Design the pinion that drives a mini servo's output gear. Heights are from its lower end, which rests on the gear below.

It turns freely on a fixed, hardened 1.2 mm pin. At the bottom it carries a hardened steel wheel, 1.2 thick, that brings in up to 0.12 N m at stall; the two must turn as one.

The brass output gear has 30 teeth, module 0.3, 20°, shift +0.25, tips 9.69 across. Its axis is 6.15 mm away, its face runs from 1.45 to 4.45, and the ratio is 3:1. In assembly this gear is lowered into mesh from above, by hand and unseen.

A fixed post ends the room at 4.7. Greased, dry use; 200,000 a year. We can't grind a bore this small.

With no way to grind the bore, I avoid hardening after it is reamed. The pinion is cut from 42CrMo4 bar that is already tempered, which is hard enough against a brass gear, and the 1.21 bore keeps its 0.01 of play on the pin.

The ratio gives 10 teeth. A shift of +0.3 thickens them at the foot and helps to fill the 6.15 centres, where unshifted gears would want 6.0. Between tooth root and bore 0.61 mm of steel is left.

The teeth are hobbed over the whole length of 4.55, which leaves 0.15 of float under the post. On the lowest 1.2 they are then turned down to 3.2 across. That stub is a ready-made spline for the wheel, and the full teeth above it are a shoulder to press against.

The upper end has a 0.2 chamfer on the tips, so the output gear slides in without catching.

The part in CadQuery (millimetres):

```python
"""Fourth pinion."""

import math
import cadquery as cq

module, pressure_angle = 0.3, 20  # the first meshes would take 0.2 to 0.25
backlash = 0.02
teeth, shift, addendum = 10, 0.3, 1

tip_d = module * (teeth + 2 * addendum + 2 * shift)
root_d = module * (teeth - 2.5 + 2 * shift)


def stub_d():
    """Where a wheel sits on a pinion, the teeth are turned down to 0.6 of their height and serve as a spline."""
    return round(root_d + 0.6 * (tip_d - root_d), 1)


deck_z = 17.9
deck_gap = 0.15
gear_gap = 0.25
end_float = 0.15
first_wheel_t, second_wheel_t, third_wheel_t, fourth_wheel_t, output_gear_t = 1.1, 0.6, 0.8, 1.2, 3.0
first_z = deck_z + deck_gap
second_z = first_z + first_wheel_t + gear_gap
third_z = second_z + second_wheel_t + gear_gap
fourth_z = third_z + third_wheel_t + gear_gap
output_gear_z = fourth_z + fourth_wheel_t + gear_gap
output_gear_top = output_gear_z + output_gear_t
post_z = output_gear_top + gear_gap  # underside of the cover's pin posts
fourth_pinion_l = post_z - end_float - fourth_z
mesh_chamfer = 0.2  # on the pinions' upper ends, where the next wheel slides in
long_pin_d = 1.2
pin_play = 0.01
long_bore = long_pin_d + pin_play


def tooth_points():
    """Radius and half angle along an involute flank: at the root, where the involute starts, half way up and at the tip."""
    alpha, pitch_r = math.radians(pressure_angle), module * teeth / 2
    base_r, root_r, tip_r = pitch_r * math.cos(alpha), root_d / 2, tip_d / 2
    thick = module * (math.pi / 2 + 2 * shift * math.tan(alpha)) - backlash

    def half_angle(r):
        at = math.acos(base_r / max(r, base_r))
        return math.degrees(thick / (2 * pitch_r) + math.tan(alpha) - alpha - math.tan(at) + at)

    return [(r, half_angle(r)) for r in (root_r, base_r, (base_r + tip_r) / 2, tip_r)]


def polar(r, angle):
    return (r * math.cos(math.radians(angle)), r * math.sin(math.radians(angle)))


def gear_outline():
    """Involute teeth, the first one on +x."""
    root, start, middle, tip = tooth_points()
    pitch = 360 / teeth
    outline = cq.Workplane("XY").moveTo(*polar(root[0], -root[1]))
    for k in range(teeth):
        at = k * pitch
        outline = (
            outline.lineTo(*polar(start[0], at - start[1]))
            .threePointArc(polar(middle[0], at - middle[1]), polar(tip[0], at - tip[1]))
            .threePointArc(polar(tip[0], at), polar(tip[0], at + tip[1]))
            .threePointArc(polar(middle[0], at + middle[1]), polar(start[0], at + start[1]))
            .lineTo(*polar(root[0], at + root[1]))
            .threePointArc(polar(root[0], at + pitch / 2), polar(root[0], at + pitch - root[1]))
        )
    return outline.close()


def tip_chamfer(top):
    """The ring that is turned off a pinion's upper end."""
    outer_r, inner_r = tip_d / 2 + mesh_chamfer, tip_d / 2 - mesh_chamfer
    return (
        cq.Workplane("XZ")
        .polyline([(inner_r, top), (outer_r, top - 2 * mesh_chamfer), (outer_r, top)])
        .close()
        .revolve(360, (0, 0, 0), (0, 1, 0))
    )


overall = fourth_pinion_l
stub_l = fourth_wheel_t
bore = long_bore

stub_ring = cq.Workplane("XY").circle(tip_d).circle(stub_d() / 2).extrude(stub_l)

pinion = (
    gear_outline()
    .extrude(overall)
    .cut(stub_ring)
    .cut(tip_chamfer(overall))
    .faces(">Z")
    .workplane(origin=(0, 0, overall))
    .hole(bore)
)

result = pinion
```
